Background: a trim ring where a delivery robot's neck leaves its sloping shoulder. Guests see it from close by.

Datum: the neck's axis, where the shoulder's surface crosses it.

- The neck is an upright tube, 64 mm across, already in place; the ring is lowered over it and must not scratch it.
- The shoulder rises to the rear at 32 degrees. It has an opening 120 mm wide and 70 mm deep, centred 1.5 mm behind the axis, and the ring must hide the part in front of and around the neck.
- A trim cap that rises up to 8 mm above the shoulder surrounds the ring, which should stand just above it.
- Beside and behind the neck, the head begins 37 mm above the datum.
- Tape holds the ring to the shoulder.
- No load but wiping; glossy finish; 200 a year.

A sloping top, a level ledge and a round hole in one glossy piece call for moulding, and at 120 mm wide the mould is small. The material is gloss black ABS.

In plan an oval, about 119 x 100 mm and set forward of the neck, joins a circle of about 73 mm round it. A top cut parallel to the shoulder, 9 mm above it, would rise 1 mm over the cap at its highest, but nearly 6 mm in front and over 5 mm behind, where the cap is only 3 to 4 mm high. So the top curves from front to rear with a radius of 520 mm: from 9 mm above the shoulder it falls to about 4 mm in front and 5 mm behind, and stands between about 1 and 2 mm over the cap all round. The sunk field and the hollow under it follow the curve. A bead frames a front field sunk by 1.5 mm. It is 2.6 mm wide in front and 1.4 mm at the sides, and a 3 mm ridge, which the neck interrupts, closes it behind.

Left to run out against the neck's hole, the ridge would end in two points without thickness, 6 mm to either side of the middle. It therefore stops 10 mm from the middle, where it is about 1 mm wide. Its two long faces, up to 2.6 mm high, would drag in the mould if they stood upright, so they and the ridge's ends have 1 degree of draft.

Round the neck the floor is level, about 10 mm below the datum, so the neck seems to stand in a recess. This is 2.6 mm deep at its front edge and 38 mm behind the neck, where it is a slit about 2 mm wide that a cloth does not reach. Its hole clears the tube by about 0.6 mm.

The outer walls narrow upward by 1 degree and the recesses open upward, so the mould parts along the neck. The underside is hollow, with walls of about 3 mm; the one behind the neck thins to 1.9 mm at its top. The front half stands on the shoulder with the 3 mm edge of its wall, which widens to nearly 5 mm in the middle of the front and takes the tape; the rear half hangs free in the opening.

CAD program (CadQuery, mm):

```python
"""Neck collar, in the robot's coordinates: z is up, the front faces -Y, and the brief's datum lies at (0, -138, 1056.7)."""

from math import radians, tan
import cadquery as cq

BASE_R, SKIN = 270, 3
FACE_Y = -227
TOWER_TOP = 1000
SPINE_Y = -92
DRAFT = 1
SLOPE = 32
CAP_L = 160
COLLAR_X, COLLAR_DEEP, COLLAR_Y, COLLAR_R, COLLAR_RISE, COLLAR_BEAD, COLLAR_SUNK, COLLAR_LEDGE = 60, 50, -167, 37.5, 9, 3, 1.5, 1046.5
NECK_Y, NECK_D = -138, 64
NECK_PLAY = 0.4
COLLAR_TOP_R, COLLAR_CREST = 520, 82  # the top's curve, and how far up the slope it is highest
RIDGE_END = 10  # from the middle: nearer to it, the neck's hole would leave the ridge a feather edge
SHOULDER_SLOPE = cq.Location((0, FACE_Y + SKIN, TOWER_TOP + SKIN), (SLOPE, 0, 0))


def drafted(r, length, place, angle=DRAFT):
    """A pin of radius r on a place, which grows along it by the draft."""
    return cq.Solid.makeCone(r, r + length * tan(radians(angle)), length).moved(place)


def on_slope(along, above):
    return (SHOULDER_SLOPE * cq.Location((0, along, above))).toTuple()[0][1:]


def half_space(origin, normal):
    """A block larger than the collar, on the side of a plane that its normal points to."""
    plane = cq.Plane(origin=origin, xDir=(1, 0, 0), normal=normal)
    return cq.Workplane(plane).rect(4 * BASE_R, 4 * BASE_R).extrude(2 * BASE_R)


def collar_body(inward, foot=TOWER_TOP, angle=-DRAFT):
    """An oval and a circle round the neck, which narrow upward; with a positive angle they widen."""
    grow = 100 * tan(radians(angle))
    return (
        cq.Workplane("XY", origin=(0, COLLAR_Y, foot))
        .ellipse(COLLAR_X - inward, COLLAR_DEEP - inward)
        .workplane(offset=100)
        .ellipse(COLLAR_X + grow - inward, COLLAR_DEEP + grow - inward)
        .loft(ruled=True)
        .union(drafted(COLLAR_R - inward, 100, cq.Location((0, NECK_Y, foot), (0, 0, -90)), angle))
    )


def under_top(depth):
    """All that lies more than depth below the curved top, which follows the cap down in front and behind."""
    axis = SHOULDER_SLOPE * cq.Location((0, COLLAR_CREST, COLLAR_RISE - COLLAR_TOP_R), (0, 90, 0))
    return cq.Solid.makeCylinder(COLLAR_TOP_R - depth, 2 * BASE_R).moved(axis * cq.Location((0, 0, -BASE_R)))


def collar_outside():
    lean = tan(radians(DRAFT))  # of the ridge's long faces
    # the recess behind the ridge
    recess = collar_body(COLLAR_BEAD + 1, COLLAR_LEDGE, DRAFT).intersect(
        half_space((0, COLLAR_Y, COLLAR_LEDGE), (0, 1, lean))
    )
    # the sunk half moon in front of it, which also cuts the ridge back beside the neck
    half_moon = (
        collar_body(COLLAR_BEAD, angle=DRAFT)
        .intersect(half_space((0, COLLAR_Y - COLLAR_BEAD, COLLAR_LEDGE), (0, -1, lean)))
        .union(drafted(RIDGE_END, 100, cq.Location((0, COLLAR_Y - COLLAR_BEAD, COLLAR_LEDGE - SKIN), (0, 0, -90))))
        .cut(under_top(COLLAR_SUNK))
    )
    neck = drafted(NECK_D / 2 + NECK_PLAY, 100, cq.Location((0, NECK_Y, COLLAR_LEDGE - 4 * SKIN), (0, 0, 90)))
    return collar_body(0).intersect(under_top(0)).cut(recess).cut(half_moon).cut(neck)


def collar_room():
    below_slope = (
        cq.Workplane("YZ")
        .polyline([on_slope(-40, 0), (SPINE_Y + 40, on_slope(-40, 0)[1]), on_slope(CAP_L, 0)])
        .close()
        .extrude(BASE_R, both=True)
    )
    return (
        collar_body(COLLAR_BEAD)
        .intersect(under_top(COLLAR_SUNK + SKIN))
        .union(below_slope)
        .intersect(half_space((0, 0, COLLAR_LEDGE - SKIN), (0, 0, -1)))
    )


result = collar_outside().cut(collar_room())
```
